This frame of a wafer load port's door fills a 371 x 313 mm opening, carries the drive that unlocks a pod's door, and takes that door, 1.5 kg, 45 mm back and 360 mm down in clean air. From the middle of the door's front plane, x across and z up, it holds two 13 mm keys at x ±129 in blocks 46 x 24 mm, seated 8 mm deep; 32 mm suction cups, seated 7 mm deep, round M10 x 1 pins at (70, 105) and (-70, -105); a 140 x 15 mm rail at z 32.5, seated 16 mm deep; and a 157 N cylinder along x at z -27, 23.5 mm deep. A 3 mm plate and a seal cover its front, a lid closes it 40 mm deep, and a beam 68 mm wide carries it from behind below z -80, bringing lines in a 16 mm groove. M4 screws at (-21, -9.5) and (-21, -44.5) hold the cylinder's block; M3 screws hold a stop for the drive at (97, -31) and (97, -47), a tube tee at (11, -66), and tie mounts at (-105, -84.5) and (88, 0); 400 a year.

The door is lifted at every cycle and must hold its drive in line, so I mill it from one 6061 plate and anodise it. At 367 x 309 mm it has 2 mm all round in the opening. It is 37 mm thick, and a pocket from the back leaves a 10 mm rim and a 5 mm floor: about 1.15 dm³ x 2.7 = 3.1 kg, against 11.3 kg solid. The floor is tapped for the key blocks and the cylinder's block. Where it must do more, it is thicker: 42 mm bosses give the pins 7 mm of thread behind the cup seats, and a raised strip brings the rail to its 16 mm depth. A pad 72 mm wide keeps the full thickness for the beam, with four M6 threads 14 mm deep. A 16 mm slot splits its upper part, with corners rounded by 16 mm, so that the lines pass from the beam's groove into the pocket without a sharp bend.

CAD program (CadQuery, mm):

```python
"""Door body."""

import cadquery as cq


def grid(us, vs):
    return [(u, v) for u in us for v in vs]


def pair(half, middle=0):
    return (middle - half, middle + half)


def row(count, pitch, middle=0):
    return [middle + pitch * (k - (count - 1) / 2) for k in range(count)]


def around(centres, offsets):
    return [(u + du, v + dv) for u, v in centres for du, dv in offsets]


PITCH = {2: 0.4, 3: 0.5, 4: 0.7, 5: 0.8, 6: 1, 8: 1.25, 10: 1.5}
LOAD_HEIGHT, FLOOR_GAP = 900, 37  # SEMI E15.1: the feet of the pod's locating pins over the room's floor; the load port's lower edge over that floor
LOAD_Z = LOAD_HEIGHT - FLOOR_GAP
DOOR_MID = 166.5  # SEMI E62: the door's middle over the feet of the pod's locating pins
KEYS = grid(pair(129), [0])  # SEMI E62
KEY_HEAD_L = 13
DOOR_PINS = [(70, 105), (-70, -105)]  # SEMI E62
DOOR_Z = LOAD_Z + DOOR_MID
MINI_15 = dict(w=15, h=10, waist=12.6, pitch=40, hole=3.5, head=6, sink=4.5, top=16, gap=4, wide=32, long=42.1, block=26.7, along=20, across=25, m=3, deep=4)
BEAM_TOP = -80
DUCT_W = 16
DOOR_W, DOOR_H, DOOR_R, DOOR_WALL = 367, 309, 20, 10
DOOR_FACE_T = 3
DOOR_FLOOR = 8
DOOR_BACK = 40
FACE_SCREWS = grid(pair(160), pair(120)) + grid([0], (130, 60))
LID_SCREWS = grid(pair((DOOR_W - DOOR_WALL) / 2), row(3, 115)) + grid(pair(90), pair((DOOR_H - DOOR_WALL) / 2))
BEAM_PAD_W = 72
BEAM_HEAD_SCREWS = grid(pair(21), pair(11.5, -117.5))
SUCKER_D = 32
SUCKER_SEAT = 7
SUCKER_BOSS = 14
DOOR_PIN_THREAD = 10
TEE_AT = (2, DOOR_FLOOR + 5.5, -57)
TEE_HOLE = (9, -9)
TEE_SCREWS = around([TEE_AT[::2]], [TEE_HOLE])
KEY_BLOCK, KEY_BLOCK_HOLES = (46, 24, 16), grid(pair(17), [0])
KEY_HOLE = KEY_HEAD_L + 1  # passes the head: key, bearings and lever are pinned on the bench, and go in as one
LEVER_Y = DOOR_FLOOR + KEY_BLOCK[2]
LATCH_STROKE = 65
YOKE = LATCH_STROKE / 2  # the drive's pins, which turn the keys by levers, run this far above them
LINK_Y = LEVER_Y + 8
LINK_RAIL_L, LINK_RAIL_Y = 140, LINK_Y - MINI_15["top"]
LINK_RAIL_SCREWS = grid(row(4, MINI_15["pitch"]), [YOKE])
LATCH_AXIS_Z = -27
LATCH_SHOULDER_X = -30
LATCH_BLOCK = (18, 31, 47)
LATCH_BLOCK_HOLES = pair(17.5)
LATCH_BLOCK_SCREWS = grid([LATCH_SHOULDER_X + LATCH_BLOCK[0] / 2], [LATCH_AXIS_Z + z for z in LATCH_BLOCK_HOLES])
LATCH_STOP_AT = (97, LATCH_AXIS_Z - 12)
LATCH_STOP_HOLES = grid([0], pair(8))
LATCH_STOP_SCREWS = around([LATCH_STOP_AT], LATCH_STOP_HOLES)
CUP_TUBE_X = 88  # the upper cup's tube is tied here, clear of the drive's travel
TIE_MOUNTS = [(-105, 945 - DOOR_Z), (CUP_TUBE_X, 0)]  # latch, cup tube


def across_y(y):
    """The sketch plane (x, z) at y; it extrudes toward the front."""
    return cq.Workplane("XZ", origin=(0, y, 0))


def both_halves(right):
    return right + [(-p[0], *p[1:]) for p in reversed(right)]


def drill(body, y, points, d, depth):
    """Round holes from y toward the front."""
    return body.cut(across_y(y).pushPoints(points).circle(d / 2).extrude(depth))


def tap(body, y, points, m, depth):
    """Blind tapped holes; the core hole runs three pitches deeper."""
    body = drill(body, y, points, m, depth)
    return drill(body, y, points, m - PITCH[m], depth + 3 * PITCH[m])


x, z, pad = DOOR_W / 2 - DOOR_WALL, DOOR_H / 2 - DOOR_WALL, BEAM_TOP + 5
body = (
    across_y(DOOR_BACK)
    .rect(DOOR_W, DOOR_H)
    .extrude(DOOR_BACK - DOOR_FACE_T)
    .edges("|Y")
    .fillet(DOOR_R)
)

# pocket round the beam's pad
corners = both_halves([(DUCT_W / 2, pad - 45, 7), (DUCT_W / 2, pad, 16), (BEAM_PAD_W / 2, pad, 4), (BEAM_PAD_W / 2, -z, 10), (x, -z, 10), (x, z, 10)])
pocket = across_y(DOOR_BACK).polyline([p[:2] for p in corners]).close().extrude(DOOR_BACK - DOOR_FLOOR)
for u, v, radius in corners:
    middle = (u, (DOOR_BACK + DOOR_FLOOR) / 2, v)
    pocket = pocket.edges(cq.selectors.NearestToPointSelector(middle)).fillet(radius)
body = body.cut(pocket)

# sucker bosses and the link rail's seat
body = body.union(across_y(SUCKER_BOSS).pushPoints(DOOR_PINS).circle(SUCKER_D / 2 + 5).extrude(SUCKER_BOSS - DOOR_FLOOR))
body = body.union(
    across_y(LINK_RAIL_Y)
    .center(0, YOKE)
    .rect(LINK_RAIL_L + 4, MINI_15["w"] + 4)
    .extrude(LINK_RAIL_Y - DOOR_FLOOR)
)

# holes through the floor
body = drill(body, SUCKER_SEAT, DOOR_PINS, SUCKER_D + 4, SUCKER_SEAT)
body = drill(body, SUCKER_BOSS, DOOR_PINS, DOOR_PIN_THREAD, SUCKER_BOSS)
body = drill(body, DOOR_FLOOR, KEYS, KEY_HOLE, DOOR_FLOOR)
body = drill(body, DOOR_FLOOR, around(KEYS, KEY_BLOCK_HOLES) + LATCH_BLOCK_SCREWS, 4, DOOR_FLOOR)
body = drill(body, LINK_RAIL_Y, FACE_SCREWS + LINK_RAIL_SCREWS + TEE_SCREWS + LATCH_STOP_SCREWS, 3, LINK_RAIL_Y)
body = drill(body, DOOR_FLOOR, TIE_MOUNTS, 3, DOOR_FLOOR)

# tapped holes in the back
body = tap(body, DOOR_BACK, LID_SCREWS, 3, 8)
body = tap(body, DOOR_BACK, BEAM_HEAD_SCREWS, 6, 14)

result = body
```
